This panel forms the part of a glazed door below its window. Sizes are in mm from the floor, the door's centre line and its front face.

The window's metal edging, 586 long and from depth 1 to 19, starts at height 393. Fixed or shut neighbours stand at 296 either side. A lamp behind the door reaches down to 75 and must stay hidden. Two steel battens lie against the back at depth 19 and tie the panel to the rest of the door, by 3.5 mm screws 13 deep in 4 mm holes: at 228 either side, height 271, and at 253, height 382.

The lower cup hinge is at the left: 35 across, 12.8 deep, centre at 271, height 160, with 3.5 mm screws 14 deep at 261.5, 22.5 above and below. It takes 215 N when someone leans on the open door. A buffer with a 5 x 12 stem sits at 273 right, height 93.5. Oak moves 0.75% across its grain. Yearly: 300.

The width must hold its 3 mm gaps, so I run the grain across and let the height move. The panel is edge-glued oak, 586 wide and 319 high, from 74 to 393. Its lower edge is 1 mm below the lamp.

It is 19 thick, level with the edging front and back to within a millimetre. The 13 deep hinge bore leaves 6 in front, and the pilot holes, 15 deep, leave 4. The bore's wall takes the hinge load at 215 / (35 x 13) = 0.5 MPa.

One weakness remains. The two rows of batten screws are 111 apart, so the wood between them moves 0.8 mm each way, while the holes give 0.5. Wood and screws must yield the other 0.3.

All holes are bored from behind in the same setting that sizes the panel. It is then turned over for a 1.5 chamfer round the front.

CAD program (FreeCAD, mm):

```python
"""Left lower panel."""

import FreeCAD as App
import Part
from FreeCAD import Vector

WIDTH = 1900
FRAME_W = 65
T = 19
GAP, EASE = 3, 1.5                         # between fronts; chamfer of their edges
DOOR_Z = 74
WINDOW_Z = 393
BAY = (WIDTH - 2 * FRAME_W - GAP) / 3
FRONT_W = BAY - GAP
BOTTOM_Z = 84
STEM_D = 5
STEM_L = 12
HINGE_Z = 160
PILOT = 2.5
PILOT_DEEP = 15
CUP_D, CUP_DEEP, CUP_U = 35, 13, 22
CUP_SCREWS = [(CUP_U + 9.5, z) for z in (-22.5, 22.5)]
LEG_U = (55, 75)
LEG_Z = 260
PAD_U, SCREW_EDGE = 40, 11                 # screws beside the window; a screw from its edge
BATTEN_U = sum(LEG_U) / 2
PANEL_SCREWS = [(BATTEN_U, LEG_Z + SCREW_EDGE), (PAD_U, WINDOW_Z - SCREW_EDGE)]
BUFFER_U = 20
BUFFER_Z = BOTTOM_Z + T / 2
HANDS = (-1, 1)


def door_x(hand, u):
    return hand * (FRONT_W / 2 - u)


# The back of the panel, looking into the wood
def back_hole(x, z, d, deep):
    return Part.makeCylinder(d / 2, deep, Vector(x, T, z), Vector(0, -1, 0))


hand = -1

cup_screws = [(door_x(hand, u), HINGE_Z + dz) for u, dz in CUP_SCREWS]
panel_screws = [(door_x(s, u), z) for s in HANDS for u, z in PANEL_SCREWS]

panel = Part.makeBox(FRONT_W, T, WINDOW_Z - DOOR_Z, Vector(-FRONT_W / 2, 0, DOOR_Z))
front_edges = [e for e in panel.Edges if all(v.Y < EASE for v in e.Vertexes)]
panel = panel.makeChamfer(EASE, front_edges)

holes = [
    # hinge cup
    back_hole(door_x(hand, CUP_U), HINGE_Z, CUP_D, CUP_DEEP),
    # buffer
    back_hole(door_x(-hand, BUFFER_U), BUFFER_Z, STEM_D, STEM_L + 1),
]
# pilot holes
holes += [back_hole(x, z, PILOT, PILOT_DEEP) for x, z in cup_screws + panel_screws]

result = panel.cut(holes)
Part.show(result)
```
